- Links a robot's swivelling kingpin to its rear axle, which rocks 15° each way and must stop there.
- Datum: where the rocking axis (x) crosses the swivel axis (z).
- Kingpin: 40 mm flange face at z = 42.5, pilot 18 mm and 4 mm long, four M5 threads on a 31 mm circle; leads run down its middle.
- Axle clamp: end faces at x = ±34; its upper shoulders at y = ±22, z = 26.
- It hangs on 10 mm shoulder screws, shoulders ending at x = ±50, in bushes of 12 mm outside and 15 mm long, including a 1 mm flange that lies against the clamp.
- A fixed wedge's flanks, 22 mm from the swivel axis, limit swivelling to 20°.
- Worst load: 330 N at one wheel, 172 mm out, with the rocking at its stop.
- Mud and water. 50 a year.

The stops come from the fork's own faces. At 15° a shoulder of the clamp rises to 26 cos 15° + 22 sin 15° = 30.8 mm, so the bridge's underside lies there. The sides are 22 mm from the middle and meet the wedge at 20°.

The contact is only 14.5 mm from the axis, so 330 N at the wheel becomes 3.9 kN on the bridge and 1.8 kN down on each leg. The bridge is 11.7 mm thick. Beside the 18 mm bore it sees about 72 MPa, well within 6061-T6.

Each leg is 14.4 mm thick, to hold a bush's 14 mm barrel. The feet are chamfered 8 mm. The kingpin's screws come from below, with their heads sunk 5.5 mm so that the clamp clears them, and the leads pass through the middle bore.

It is milled from one block, with both bush seats reamed in line, then anodised.

The part in FreeCAD (millimetres):

```python
"""Fork. z counts from the ground, so the brief's datum lies at z = AXLE_Z."""

import math
import FreeCAD as App
import Part
from FreeCAD import Vector

AXLE_Z = 87
ROCK_MAX = 15
CLAMP_X = 34
CLAMP_Y = 22
CLAMP_TOP = 26
BUSH_D = 12
BUSH_FLANGE = 1
FORK_GAP, FORK_X, FORK_Y, FORK_FOOT, FORK_CHAMFER, FORK_TOP = CLAMP_X + BUSH_FLANGE + 0.1, 49.5, 22, AXLE_Z - 16, 8, 129.5
BRIDGE_Z = AXLE_Z + CLAMP_TOP * math.cos(math.radians(ROCK_MAX)) + CLAMP_Y * math.sin(math.radians(ROCK_MAX))  # the clamp's shoulders stop on it
KING_PCD = 31
KING_PILOT = 18
FORK_SINK = 5.5
FORK_LEAD = 1
CLEAR = {3: 3.4, 4: 4.5, 5: 5.5, 6: 6.6}
SINK_5 = 9.5

fork = Part.makeBox(2 * FORK_X, 2 * FORK_Y, FORK_TOP - FORK_FOOT, Vector(-FORK_X, -FORK_Y, FORK_FOOT))
foot_edges = [e for e in fork.Edges
              if abs(e.CenterOfMass.z - FORK_FOOT) < 1e-3 and abs(e.CenterOfMass.x) < 1e-3]
fork = fork.makeChamfer(FORK_CHAMFER, foot_edges)
fork = fork.cut(Part.makeBox(2 * FORK_GAP, 3 * FORK_Y, FORK_TOP,
                             Vector(-FORK_GAP, -1.5 * FORK_Y, BRIDGE_Z - FORK_TOP)))

bridge = Vector(0, 0, BRIDGE_Z)
through = 2 * (FORK_TOP - BRIDGE_Z)
fork = fork.cut(Part.makeCylinder(KING_PILOT / 2, through, bridge))
fork = fork.cut(Part.makeCone(KING_PILOT / 2 + FORK_LEAD, KING_PILOT / 2, FORK_LEAD, bridge))

for i in range(4):
    angle = math.radians(45 + 90 * i)
    pos = Vector(KING_PCD / 2 * math.cos(angle), KING_PCD / 2 * math.sin(angle), BRIDGE_Z)
    fork = fork.cut(Part.makeCylinder(CLEAR[5] / 2, through, pos))
    fork = fork.cut(Part.makeCylinder(SINK_5 / 2, FORK_SINK, pos))

fork = fork.cut(Part.makeCylinder(BUSH_D / 2, 4 * FORK_X, Vector(-2 * FORK_X, 0, AXLE_Z), Vector(1, 0, 0)))

result = fork.removeSplitter()
Part.show(result)
```
